Under a small aircraft hangs a phone holder, and this is its roof. From its centre, it hangs on M3 screws at x ±9, y ±30. Four M3 clamp screws at x ±71, y ±43 carry the holder's floor, the phone and a sensor box, up to 0.43 kg, so a landing at three times the weight brings 13 N. The phone may be 162 mm long and 79 mm wide, and must be stopped at both ends by M3 hexagon posts, 5.5 mm across flats, hung from this plate. At its level four landing legs pass at 45°, and each comes in as far as x 53, y 45. One a year is needed.

A flat plate with a dozen holes needs no tooling if it is laser-cut, and 3 mm plywood is light and stiff enough. Each end carries half the load 62 mm outside the hanging screws: 6.5 x 62 = 403 N mm. Across 95 x 3 mm, with a section modulus of 142 mm³, that is about 3 MPa.

The end posts hang at x ±84.5, y ±20. They measure 6.35 mm over their corners, so 162.6 mm is free between them. That sets the plate's length at 178 mm. The clamp screws at y ±43 set its width at 95 mm, which leaves about 3 mm of wood outside each hole.

At that width the edge, at y 47.5, would run into the legs. Four round notches, 4.5 mm deep, let them past, and their lips are rounded.

The model, in FreeCAD:

```python
"""Upper phone plate."""

import FreeCAD as App
import Part
from FreeCAD import Vector

M3_CLEAR = 3.2
HANGERS = [(x, y) for x in (-9, 9) for y in (-30, 30)]  # the hanging screws, from the plate's centre
PLY_T = 3
PLY_W = 95
UPPER_L = 178
CLAMPS = [(x, y) for x in (-71, 71) for y in (-43, 43)]
FENCES = [(x, y) for x in (-84.5, 84.5) for y in (-20, 20)]
LEG_NOTCH_X, LEG_NOTCH_R, LEG_NOTCH_DEPTH = 52, 14, 4.5


def phone_plate(long, holes, notches=()):
    plate = Part.makeBox(long, PLY_W, PLY_T, Vector(-long / 2, -PLY_W / 2, 0))
    for x, y in notches:
        plate = plate.cut(Part.makeCylinder(LEG_NOTCH_R, PLY_T + 2, Vector(x, y, -1)))
    corners = [
        e for e in plate.Edges
        if e.BoundBox.ZLength > PLY_T - 0.01 and abs(e.CenterOfMass.y) > PLY_W / 2 - 0.01
    ]
    plate = plate.makeFillet(2, corners)
    for x, y in holes:
        plate = plate.cut(Part.makeCylinder(M3_CLEAR / 2, PLY_T + 2, Vector(x, y, -1)))
    return plate


out = PLY_W / 2 + LEG_NOTCH_R - LEG_NOTCH_DEPTH

result = phone_plate(UPPER_L, [*HANGERS, *CLAMPS, *FENCES], [(x, y) for x in (-LEG_NOTCH_X, LEG_NOTCH_X) for y in (-out, out)])
Part.show(result)
```
